Outer body of a patrol robot, lowered over the finished chassis. Datum: floor, and centre between axles.

- Works inside: 492 x 330 mm up to 255 high, with leads to 271 behind and 263 high. From 88 behind to 72 ahead stands a bridge at 262; its front and rear edges turn up to 276, and to 288 within 85 of the middle. Drop sensors in the corners reach 269 fore and aft and 183 aside, up to 89 high.
- The rim rests on tape at 70. Eight M5 screws from below hold it, in blocks bonded inside the flanks 45 and 215 fore and aft.
- Axle housings, 50 in diameter, pass the flanks 135 fore and aft at 105 high.
- A charging block, 110 wide and 97 high, passes the rear.
- A column collar, 138.5 x 128.5 with its centre 8 behind, passes the top at 314.
- The rear door needs an opening 204 x 80 at 172 high. Its six M5 screws stand 49 above and below the opening's middle, in line with it and 111 to each side.
- Devices: four M16 sonars at 179 high, 96 out in front and 140 behind; two M8 antennas, 3 ahead and 133 out; a 22 mm lamp, 106 ahead in the middle; a 22 mm stop button, 170 behind and 118 to the left.

Stay within 650 x 400, between the tyres, whose inner faces are 395.6 apart, and inside the bumpers. Up to 88 high these stand 297 ahead, swept back 14° from 160 aside, and 321 behind. Sun, rain, 45 °C. 100 a year; the tool must be cheap.

A body this large at 100 a year calls for vacuum forming: one hollow tool, with the outside lying on it. ABS sheet gives a mean wall of 3 mm, thicker toward the rim and thinner on the deck. It is painted white against the sun.

The shell is 607 x 388, which leaves 3.8 mm to each tyre and 1.5 to the front bumper's swept ends. All walls lean 2° to release. The deck is at 283, and a raised spine, 205 wide at its foot, reaches 314 to clear the works and meet the column. Generous radii, 28 along the flanks and 52 at the nose, help the sheet to stretch evenly.

The shell comes down from above, so what passes its walls needs notches open at the rim. Those for the axle housings are 56 wide and reach 133, which leaves 3 mm round each. The block's is 116 wide and reaches 100. A foam collar on each housing, and foam tape in the block's notch, close these gaps against rain and spray. The column opening is 139 x 129, a quarter of a millimetre round the collar for adhesive. Notches and openings are routed, and the small holes drilled in a jig.

CAD program (FreeCAD, mm):

```python
"""Shell."""

from math import radians, sin, tan

import FreeCAD as App
import Part
from FreeCAD import Vector

SIDES = (-1, 1)
CLEAR = {3: 3.4, 4: 4.5, 5: 5.5, 6: 6.6}
WHEEL_D, WHEELBASE = 210, 270
AXLE_X, AXLE_Z = WHEELBASE / 2, WHEEL_D / 2
TUB_Z = 60
BLOCK = (42, 110, 37)
SHELL_FRONT, SHELL_REAR, SHELL_W, SHELL_Z, SHELL_T, SHELL_DRAFT = 293, -314, 388, 70, 3, 2
DECK_Z, TAIL_Z, TAIL_START, NOSE_R, TAIL_R, TAIL_BLEND_R, SHOULDER_R = 283, 266, -104, 52, 34, 300, 28
SPINE_W, SPINE_Z, SPINE_REAR, SPINE_NOSE_R, SPINE_EDGE_R, SPINE_BLEND_R, SPINE_SETBACK = 220, 314, -102, 90, 9, 6, 2
AXLE_SLOT_W = 56
SONAR_Y = 96
SONAR_Z = 179
SONAR_D = 16
REAR_SONAR_Y = 140
LAMP_X = 106
PANEL_HOLE_D = 22.3
ANTENNA_AT = (3, 133)
ANTENNA_STUD = 8
STOP_AT = (-170, 118)
DOOR_OPENING = (204, 80, 8)
DOOR_SCREW = (111, 49)
SERVICE_Z = 172
COLUMN_X = -8
COLUMN = (145, 135)
COLUMN_R = 14
COVER_T = 2.5
UPSTAND_PLAY = 0.75
UPSTAND_BOND = 0.25


def at(x, y, z=0, turn=0):
    return App.Placement(Vector(x, y, z), App.Rotation(Vector(0, 0, 1), turn))


def facing(point, normal, x_dir):
    return App.Placement(point, App.Rotation(x_dir, normal.cross(x_dir), normal, "ZXY"))


def placed(shape, place):
    return shape.transformed(place.toMatrix())


def drill(places, d, depth):
    """Cutters for a set of like holes; each place lies in the mouth, with +z pointing out."""
    cutter = Part.makeCylinder(d / 2, 2 * depth, Vector(0, 0, -depth))
    return [placed(cutter, place) for place in places]


def outline(corners, wall=0):
    """A convex face through corners (x, y) or (x, y, radius), made smaller all round by wall."""
    points = [Vector(corner[0], corner[1], 0) for corner in corners]
    turns = []
    for i, point in enumerate(points):
        u = (points[i - 1] - point).normalize()
        v = (points[(i + 1) % len(points)] - point).normalize()
        angle = u.getAngle(v)
        inward = (u + v) * (1 / sin(angle))
        radius = corners[i][2] - wall if len(corners[i]) > 2 else 0
        corner = point + inward * wall
        reach = radius / tan(angle / 2)
        middle = corner + inward * radius - (u + v).normalize() * radius
        turns.append((radius, corner + u * reach, middle, corner + v * reach))
    edges = []
    for i, (radius, start, middle, end) in enumerate(turns):
        if radius:
            edges.append(Part.Arc(start, middle, end).toShape())
        edges.append(Part.LineSegment(end, turns[(i + 1) % len(turns)][1]).toShape())
    return Part.Face(Part.Wire(edges))


def rounded_rectangle(length, width, radius):
    x, y = length / 2, width / 2
    return outline([(-x, -y, radius), (x, -y, radius), (x, y, radius), (-x, y, radius)])


def slot(length, width):
    x, r = (length - width) / 2, width / 2
    return Part.Face(Part.Wire([
        Part.LineSegment(Vector(-x, -r, 0), Vector(x, -r, 0)).toShape(),
        Part.Arc(Vector(x, -r, 0), Vector(x + r, 0, 0), Vector(x, r, 0)).toShape(),
        Part.LineSegment(Vector(x, r, 0), Vector(-x, r, 0)).toShape(),
        Part.Arc(Vector(-x, r, 0), Vector(-x - r, 0, 0), Vector(-x, -r, 0)).toShape(),
    ]))


def extrude_both(face, amount):
    return face.translated(Vector(0, 0, -amount)).extrude(Vector(0, 0, 2 * amount))


LEAN = tan(radians(SHELL_DRAFT))
COLUMN_FOOT = at(COLUMN_X, 0, SPINE_Z)


def on_end(end, y, z):
    """A place on the shell's front (end 1) or rear (end -1) face."""
    x = (SHELL_FRONT if end > 0 else SHELL_REAR) - end * LEAN * (z - SHELL_Z)
    return facing(Vector(x, y, z), Vector(end, 0, LEAN), Vector(0, end, 0))


def on_tail(x, y):
    """A place on the shell's sloping tail deck."""
    end = SHELL_REAR + LEAN * (TAIL_Z - SHELL_Z)
    slope = (DECK_Z - TAIL_Z) / (TAIL_START - end)
    return facing(Vector(x, y, TAIL_Z + slope * (x - end)), Vector(-slope, 0, 1), Vector(0, 1, 0))


SONARS = [on_end(end, side * y, SONAR_Z) for end, y in ((1, SONAR_Y), (-1, REAR_SONAR_Y)) for side in SIDES]
LAMP = at(LAMP_X, 0, SPINE_Z)
STOP = on_tail(*STOP_AT)
ANTENNAS = [at(ANTENNA_AT[0], side * ANTENNA_AT[1], DECK_Z) for side in SIDES]
SERVICE = on_end(-1, 0, SERVICE_Z)
DOOR_HOLES = [at(k * DOOR_SCREW[0], side * DOOR_SCREW[1]) for side in SIDES for k in (-1, 0, 1)]
BLOCK_COLLAR_GAP = 3
BLOCK_NOTCH = (BLOCK[1] + 2 * BLOCK_COLLAR_GAP, TUB_Z + BLOCK[2] + BLOCK_COLLAR_GAP - SHELL_Z)


def loaf(corners, width, edge_r, wall):
    """A body of that side view, with drafted flanks and rounded edges, made smaller all round by wall."""
    foot = corners[0][1]
    side_view = outline(corners, wall).rotated(Vector(0, 0, 0), Vector(1, 0, 0), 90)
    body = side_view.translated(Vector(0, -width, 0)).extrude(Vector(0, 2 * width, 0))
    flank = [(width / 2 - wall - LEAN * (z - SHELL_Z), z) for z in (0, 2 * SPINE_Z)]
    section = [*flank, *[(-y, z) for y, z in flank[::-1]], flank[0]]
    front_view = Part.Face(Part.makePolygon([Vector(-2 * SHELL_FRONT, y, z) for y, z in section]))
    body = body.common(front_view.extrude(Vector(4 * SHELL_FRONT, 0, 0)))
    flanks = [face for face in body.Faces if abs(face.normalAt(0, 0).y) > 0.9]
    edges = [edge for face in flanks for edge in face.Edges if edge.CenterOfMass.z > foot + wall + 1]
    return body.makeFillet(edge_r - wall, edges)


def shell_form(wall, bottom):
    """The shell's outside, or with wall its inside, down to the height bottom."""
    def end(x, z, *radius):
        return (x - (LEAN if x > 0 else -LEAN) * (z - SHELL_Z), z, *radius)

    nose = SHELL_FRONT - SPINE_SETBACK
    foot = bottom - wall
    hull = loaf([end(SHELL_REAR, foot), end(SHELL_REAR, TAIL_Z, TAIL_R), (TAIL_START, DECK_Z, TAIL_BLEND_R), end(SHELL_FRONT, DECK_Z, NOSE_R), end(SHELL_FRONT, foot)], SHELL_W, SHOULDER_R, wall)
    spine = loaf([end(SPINE_REAR, SONAR_Z), end(SPINE_REAR, SPINE_Z, SPINE_EDGE_R + 1), end(nose, SPINE_Z, SPINE_NOSE_R), end(nose, SONAR_Z)], SPINE_W, SPINE_EDGE_R, wall)
    form = hull.fuse(spine).removeSplitter()

    # The seam between hull and spine lies on the skins of both
    seam = []
    for edge in form.Edges:
        middle = Part.Vertex(edge.valueAt((edge.FirstParameter + edge.LastParameter) / 2))
        if all(body.Shells[0].distToShape(middle)[0] < 0.01 for body in (hull, spine)):
            seam.append(edge)
    return form.makeFillet(SPINE_BLEND_R + 0.8 * wall, seam)


def column_section(inset=0):
    return rounded_rectangle(COLUMN[0] - 2 * inset, COLUMN[1] - 2 * inset, COLUMN_R - inset)


def column_opening():
    return column_section(COVER_T + UPSTAND_PLAY - UPSTAND_BOND)


NOTCH_W = 16
NOTCHES = [  # in the rim: place, length and height
    *[(at(end * AXLE_X, side * (SHELL_W / 2 - 2.5), SHELL_Z), AXLE_SLOT_W, AXLE_Z + AXLE_SLOT_W / 2 - SHELL_Z) for side in SIDES for end in SIDES],
    (at(SHELL_REAR + 2, 0, SHELL_Z, 90), *BLOCK_NOTCH),
]
SHELL_HOLES = [  # places and diameter
    ([LAMP, STOP], PANEL_HOLE_D),
    (ANTENNAS, ANTENNA_STUD + 0.5),
    (SONARS, SONAR_D + 0.3),
    ([SERVICE * hole for hole in DOOR_HOLES], CLEAR[5]),
]


def door_opening():
    return rounded_rectangle(*DOOR_OPENING)


# The outside lies on the tool. The wall is drawn at its mean, and is thicker toward the rim and thinner on the deck; every fitting takes 1.5 to 6
shell = shell_form(0, SHELL_Z).cut(shell_form(SHELL_T, SHELL_Z - 5))
shell = shell.cut(placed(extrude_both(column_opening(), 10), COLUMN_FOOT))
shell = shell.cut(placed(extrude_both(door_opening(), 2 * SHELL_T), SERVICE))
for place, length, height in NOTCHES:
    shell = shell.cut(placed(slot(length, NOTCH_W).extrude(Vector(0, 0, height)), place))
for places, d in SHELL_HOLES:
    shell = shell.cut(drill(places, d, SHELL_T + 1))

result = shell.removeSplitter()
Part.show(result)
```
